This cover closes the front half of a delivery robot's upper body.

Datum: robot's axis and the floor; front is +y.

- It meets a matching rear half at y = 0 with a 0.4 mm seam. Neither edge may step in or out. Shared outline: 460 mm wide at height 316, 444 at 913, closing over at 945.
- A cap covers a band across the top from height 915 up, 336 mm wide at y = 195 and widening to 356 at the seam. On each side of it, butyl tape under the seam joins the two halves.
- Foot: a rim with its top at 315 and inner face 228.5 mm from the axis, above a ledge at 310. Short ribs, up to height 314, stand 2.4 mm behind that face and back the shell's foot.
- Top: a metal plate at 916 with M4 threads at (±158, 158).
- Clear panes to be bonded in from outside: two obround ones of 125 x 49 x 2 mm at x = 0, heights 357 and 536; two round ones, 30 mm across and 2 thick, at x = ±105, height 357.
- Removable for service. If it is moulded, the mould can open along one line only.
- 2,000 a year.

A large white cover with ribs and seats at this volume suits moulded ABS. The wall is 3.5 mm, and the mould opens toward the front.

The shell hangs from two lugs on the top plate. Their holes lie across the mould's opening, so they are drilled afterwards, to 6.8 mm for shoulder screws, which clamp metal only and leave the plastic free. The shoulders are 3 mm long and the lugs 2.8 mm thick at the screws, which leaves 0.2 mm of play. Lugs of 3 mm would have none, and any that was moulded thicker would be clamped. At the foot a lip hooks in behind the rim and ends 1.4 mm above the ledge, which takes up variation in height. With the cap off and the tape under the seam peeled away, two screws hold the shell.

Along each seam, 4 mm tongues alternate with rebates for the other half's tongues, so neither edge can move in or out. Two upright ribs stiffen the front.

The panes sit in flat recesses. The openings behind are 112 x 36 mm and 22 mm, which leaves bonding rims 6.5 and 4 mm wide.

The model, in build123d:

```python
"""Front tower shell."""

import functools
import math
from build123d import *

WALL = 3  # the seats under the panes, and the length of a lug screw's shoulder
DRAFT = 1  # degrees
SHUT_OFF = 3  # degrees, of a long edge on which a mould's halves shut
SEAM = 0.4  # gap between two shells
RIB = 1.8
EDGE = 0.5  # a lug's upper face falls by this much from its screw to its tip
CROWN = 640  # a side's centre lies this far beyond the robot's axis
CORNER = 103  # a corner's centre, in x and y
RIDGE = 0.7  # the flanks leave their seam at this draft
TOWER_Z, TOWER_TOP, HEIGHT = 315, 945, 950
FOOT_GAP = 1.4  # the tower hangs from the top plate and ends this far over the rim at its foot
TOWER_ROWS = ((230, TOWER_Z + FOOT_GAP), (222, 913, 25), (204, TOWER_TOP, 12), (150, TOWER_TOP))
TOWER_WALL = 3.5
LAP_H, LAP_W = 5, 1.5  # the tower's foot hooks in behind that rim
TONGUE = 4
TONGUE_END = 15
TONGUE_GAP = 20
TOWER_LAPS = 6
CAP_Z, CAP_HALF = 915, 167.6
CAP_CORNER = 195  # from its corners at this y the cap widens toward the tower's seam
TOWER_RIBS = (-130, 130)
PANE = (125, 49)
PANE_Y = 222
PANE_HOLE = (112, 36)
PORT_D, PORT_X, PORT_Y, PORT_HOLE = 30, 105, 217, 22  # a stair sensor's window
LUG_W, LUG_PAST, LUG_SEAT = 16, 9, 8.5  # a shell's lug; its seat reaches so far past the screw and back from it
LUG_HOLE = 6.8
LUG_T = WALL - 0.2  # at the screw; thinner than its shoulder is long, so that only metal is clamped
SHOULDER_HEAD = 11
TOWER_LUG, TOWER_LUG_OUT, TOWER_LUG_BACK, TOWER_LUG_SEAT = (158, 158), 21, 14, 28
PLATE_T = 4
TOP_Z = 912
TOP_TOP = TOP_Z + PLATE_T
EYES = (357, 536)  # heights of the two large panes
FAR = 600  # beyond every shell


def tan(degrees):
    return math.tan(math.radians(degrees))


def polar(radius, degrees):
    return radius * math.cos(math.radians(degrees)), radius * math.sin(math.radians(degrees))


def facing(y, way):
    """A plane at y whose normal is way * Y; its x is the product's, its y the height (way -1) or minus the height (way 1)."""
    return Plane((0, y, 0), x_dir=(1, 0, 0), z_dir=(0, way, 0))


def blended(rows, plane=Plane.XZ, close=False):
    """Lines through rows (u, v), with an arc wherever a row gives a radius."""
    points, runs, edges = [Vector(*row[:2]) for row in rows], [], []
    for k, (row, here) in enumerate(zip(rows, points)):
        if len(row) < 3:
            runs.append([here])
            continue
        back, on = (points[k - 1] - here).normalized(), (points[(k + 1) % len(rows)] - here).normalized()
        half = math.acos(back.dot(on)) / 2
        reach, sag = row[2] / math.tan(half), row[2] / math.sin(half) - row[2]
        runs.append([here + back * reach, here + (back + on).normalized() * sag, here + on * reach])
    runs = [[plane.from_local_coords(p) for p in run] for run in runs]
    for k, run in enumerate(runs):
        if len(run) == 3:
            edges.append(Edge.make_three_point_arc(*run))
        if close or k + 1 < len(runs):
            edges.append(Edge.make_line(run[-1], runs[(k + 1) % len(runs)][0]))
    return edges


def outline(rows, plane=Plane.XZ):
    return Face(Wire(blended(rows, plane, close=True)))


def inset(rows, wall):
    """The rows of the face that lies a wall's thickness to the left of these."""
    ways = [(Vector(*b[:2]) - Vector(*a[:2])).normalized() for a, b in zip(rows, rows[1:])]
    moved = []
    for row, a, b in zip(rows, ways[:1] + ways, ways + ways[-1:]):
        point = Vector(*row[:2]) + Vector(-a.Y - b.Y, a.X + b.X) * (wall / (1 + a.dot(b)))
        moved.append((point.X, point.Y, *(r - wall * math.copysign(1, a.cross(b).Z) for r in row[2:])))
    return tuple(moved)


def plan_arcs(edge):
    """An edge of the XZ plane, carried to the start of each arc of the plan, with that arc's angle and axis."""
    half = math.degrees(math.atan2(CORNER, CROWN + CORNER))
    reach = CORNER / (polar(1, half)[1] - polar(1, RIDGE)[1])
    x, y = (v - CORNER for v in polar(reach, half))
    arcs = (((0, -CROWN), 2 * half), ((-CORNER, CORNER), 90 - 2 * half), ((x, -y), half - RIDGE),
            ((x - polar(reach, RIDGE)[0], 0), 2 * RIDGE), ((x, y), half - RIDGE), ((-CORNER, -CORNER), 90 - 2 * half))
    edge = edge.rotate(Axis.Z, 90).rotate(Axis((0, -CROWN, 0), (0, 0, 1)), -half)
    for side in (1, -1):
        for centre, angle in arcs:
            axis = Axis(side * Vector(centre), (0, 0, 1))
            yield edge, angle, axis
            edge = edge.rotate(axis, angle)


def plan(half, z=0):
    """The crowned square of that half width."""
    arcs = []
    for mark, angle, axis in plan_arcs(Edge.make_line((half, 0, z), (half, 0, z + 1))):
        arcs.append(Edge.make_three_point_arc(*(mark.rotate(axis, angle * share) @ 0 for share in (0, 0.5, 1))))
    return Face(Wire(arcs))


def crowned(rows, ring=False):
    """The rows swept round the crowned square: a ring, or a body closed flat at its first and last row."""
    edges = blended(rows, close=ring)
    if not ring:
        edges = edges[abs(rows[0][1] - rows[1][1]) < 1e-6:len(edges) - (abs(rows[-1][1] - rows[-2][1]) < 1e-6)]
    faces = [Face.revolve(*arc) for edge in edges for arc in plan_arcs(edge)]
    lids = [] if ring else [plan(p.X, p.Z) for p in (edges[0] @ 0, edges[-1] @ 1)]
    return Solid(Shell(faces + lids)).fix()


def pad(plane, at, size, depth, radius=None, taper=DRAFT):
    """A drafted block that stands on the plane: round (size is a number), obround, or with that corner radius."""
    with BuildPart() as block:
        with BuildSketch(plane), Locations(at):
            if not isinstance(size, tuple):
                Circle(size / 2)
            elif radius:
                RectangleRounded(*size, radius)
            else:
                SlotOverall(max(size), min(size), rotation=90 * (size[1] > size[0]))
        extrude(amount=depth, taper=taper)
    return block.part


def grown(size, by):
    return tuple(side + 2 * by for side in size) if isinstance(size, tuple) else size + 2 * by


def lug(x0, x1, root, y, seat, way, flat=LUG_SEAT):
    """A shell's flat lug from y = root inward, past its screw at y. It lies on a plate at height seat."""
    side, (x0, x1) = math.copysign(1, root), sorted((x0, x1))
    tip, rim, heel = y - side * LUG_PAST, y + side * SHOULDER_HEAD / 2, y + side * flat
    lean = abs(root - tip) * tan(DRAFT)
    section = ((root, seat - way * abs(root - heel) * tan(DRAFT)), (heel, seat), (y, seat), (tip, seat + way * LUG_PAST * tan(DRAFT)),
               (tip, seat + way * (LUG_T - EDGE)), (y, seat + way * LUG_T), (rim, seat + way * LUG_T), (root, seat + way * (LUG_T + lean)))
    with BuildPart() as tab:
        extrude(outline(((x0 - 5 * lean, root), (x0, tip, 4), (x1, tip, 4), (x1 + 5 * lean, root)), Plane.XY.offset(seat)), amount=2 * WALL, both=True)
        extrude(outline(section, Plane.YZ), amount=FAR, both=True, mode=Mode.INTERSECT)
    return tab.part


def tower_eyes(side):
    return [Plane((s * TOWER_LUG[0], side * TOWER_LUG[1], TOP_TOP + WALL), z_dir=(0, 0, -1)) for s in (-1, 1)]


def lug_holes(eyes):
    return [Solid.make_cylinder(LUG_HOLE / 2, WALL, eye) for eye in eyes]


def laps(rows, wall, side, count, more=0):
    """A half shell's tongues, and its rebates grown by so much. They take turns up both seams, so that neither edge can step in or out."""
    tongues, rebates = [], []
    for flank in (-1, 1):
        foot, neck = (Vector(flank * plan(row[0]).bounding_box().max.X, 0, row[1]) for row in rows[:2])
        up, inward = (neck - foot).normalized(), Vector(-flank, 0, 0)
        pitch = ((neck - foot).length - 2 * TONGUE_END) / count
        for k in range(count):
            at, length = foot + up * (TONGUE_END + (k + 0.5) * pitch), pitch - TONGUE_GAP
            if (-1) ** k == side:
                root = Plane(at + inward * (0.75 * wall + 0.05), x_dir=up, z_dir=(0, -side, 0)).offset(-SEAM)
                tongues.append(pad(root, (0, 0), (length, wall / 2 - 0.2), SEAM + TONGUE))
            else:
                mouth = Plane(at + inward * wall, x_dir=up, z_dir=(0, side, 0))
                rebates.append(pad(mouth, (0, 0), grown((length + 2 * LAP_H + 4, wall + 0.1), more), TONGUE + 2 * SEAM + more, 1))
    return tongues, rebates


@functools.cache
def tower_body(depth=0, foot=None):
    """The tower's outer body, or the one that lies so deep under its skin. Its top falls to both ends for draft."""
    rows, ridge = inset(TOWER_ROWS, depth), TOWER_TOP - depth - 0.4
    eaves = ridge - FAR * tan(0.6)
    gable = outline(((-FAR, 0), (FAR, 0), (FAR, eaves), (0, ridge), (-FAR, eaves)), Plane.YZ.offset(-FAR))
    return crowned((*(foot or ((rows[0][0], 0),)), *rows)) & Solid.extrude(gable, (2 * FAR, 0, 0))


def cap_band(half, low, high, taper=0):
    """The band that the cap takes across the tower, of that half width at the cap's corners."""
    middle, end = (half + (CAP_CORNER - y) * tan(SHUT_OFF) for y in (0, FAR))
    with BuildPart() as band:
        with BuildSketch(Plane.XY.offset(low)) as sketch:
            Polygon((end, -FAR), (middle, 0), (end, FAR), (-end, FAR), (-middle, 0), (-end, -FAR), align=None)
            fillet(sketch.vertices().group_by(Axis.Y)[1], half)
        extrude(amount=high - low, taper=taper)
    return band.part


def tower_half(side, inside, rib_top, drilled, thick=TOWER_WALL):
    """Half of the tower with a lip at its foot, ribs, two lugs on the top plate and what else stands inside."""
    lip = TOWER_ROWS[0][0] - LAP_W - SEAM
    (x, y), (tongues, rebates) = TOWER_LUG, laps(TOWER_ROWS, thick, side, TOWER_LAPS)
    with BuildPart() as ribs:
        for at in TOWER_RIBS:
            add(pad(facing(side * TOWER_ROWS[0][0], -side), (at, side * (rib_top + TOWER_Z + 20) / 2), (RIB + 0.5, rib_top - TOWER_Z - 20), 40, taper=0.6))
        add(tower_body(TOWER_WALL + 5), mode=Mode.SUBTRACT)
    with BuildPart() as half:
        add([ribs.part, *inside])
        for s in (-1, 1):
            add(lug(s * (x - LUG_W / 2), s * (x + TOWER_LUG_OUT), side * (y + 40), side * y, TOP_TOP, 1, TOWER_LUG_SEAT))
        add(cap_band(CAP_HALF + SEAM, TOP_Z, HEIGHT).split(facing(side * (y + TOWER_LUG_BACK), side)), mode=Mode.SUBTRACT)
        add(tower_body(TOWER_WALL / 2), mode=Mode.INTERSECT)
        wall = tower_body(0, ((lip, TOWER_Z - LAP_H + FOOT_GAP), (lip, TOWER_Z + FOOT_GAP))) - tower_body(thick)
        add(wall - cap_band(CAP_HALF + SEAM, CAP_Z - 2 * SEAM, HEIGHT))
        split(bisect_by=facing(side * SEAM / 2, side))
        add(tongues)
        add(rebates + lug_holes(tower_eyes(side) if drilled else []), mode=Mode.SUBTRACT)
    return half.part


WINDOWS = [((0, z), PANE, PANE_Y, PANE_HOLE) for z in EYES] + [((x, EYES[0]), PORT_D + 1, PORT_Y, PORT_HOLE) for x in (-PORT_X, PORT_X)]


def window_wells(wider, deeper):
    """The recesses that the panes are bonded into, grown by so much."""
    skin = TOWER_ROWS[0][0]
    return [pad(facing(skin, -1), at, grown(size, wider), skin - y + deeper, taper=5) for at, size, y, _ in WINDOWS]


drilled = True

skin = TOWER_ROWS[0][0]
with BuildPart() as shell:
    add(tower_half(1, window_wells(WALL + 1, WALL), TOP_Z - 30, drilled))
    add(window_wells(1, 0), mode=Mode.SUBTRACT)
    add([pad(facing(skin, -1), at, hole, 20, taper=0) for at, _, _, hole in WINDOWS], mode=Mode.SUBTRACT)

result = shell.part
```
